Behind the 3 mm bulkhead of a 300 kg draw-out circuit breaker, two cross rails carry the switching poles; on the bulkhead's front face, 382 mm behind the cover's front, an upright rib at each end ties the rails to each other and to the floor, which makes 800 ribs a year. The rails end 315 mm from the truck's middle and span heights of 350 to 410 and 670 to 730 mm above the track, the floor's top is at 31 mm, bolt heads begin at 810 mm, holes for the pole bolts reach out to 299 mm from the middle, and a control shelf ends 340 mm behind the cover's front. When the truck hangs from its two lugs, whose plates are centred 388 mm behind the cover's front, each rib takes 300 × 9.81 / 2 = 1.47 kN upright.

A flat bar of 30 x 5 mm, sawn to 759 mm, does this without any other work. It stands on the floor, reaches 60 mm past the upper rail and ends 20 mm below the bolt heads. It is S235, so it can be welded to floor and bulkhead and painted with them.

The bar stands on edge against the sheet. That makes it (30/5)² = 36 times as stiff against bending of the wall as the same bar laid flat, and it keeps 11 mm away from the holes for the pole bolts.

In lifting, the pull acts 21 mm behind the bar's middle. Even without help from the bulkhead, the stress is 1472/150 + 1472 × 21/750 = 51 MPa, far below the steel's 235 MPa.

The model, in CadQuery:

```python
"""Wall rib.

The origin is the middle of its foot: 312.5 mm to the side of the truck's middle, 367 mm behind the cover's front
and 31 mm above the track. z runs up, y toward the bulkhead.
"""

import cadquery as cq

FLOOR_Z = 31
RIB_W, RIB_T, RIB_TOP = 30, 5, 790

result = cq.Workplane("XY").rect(RIB_T, RIB_W).extrude(RIB_TOP - FLOOR_Z)
```
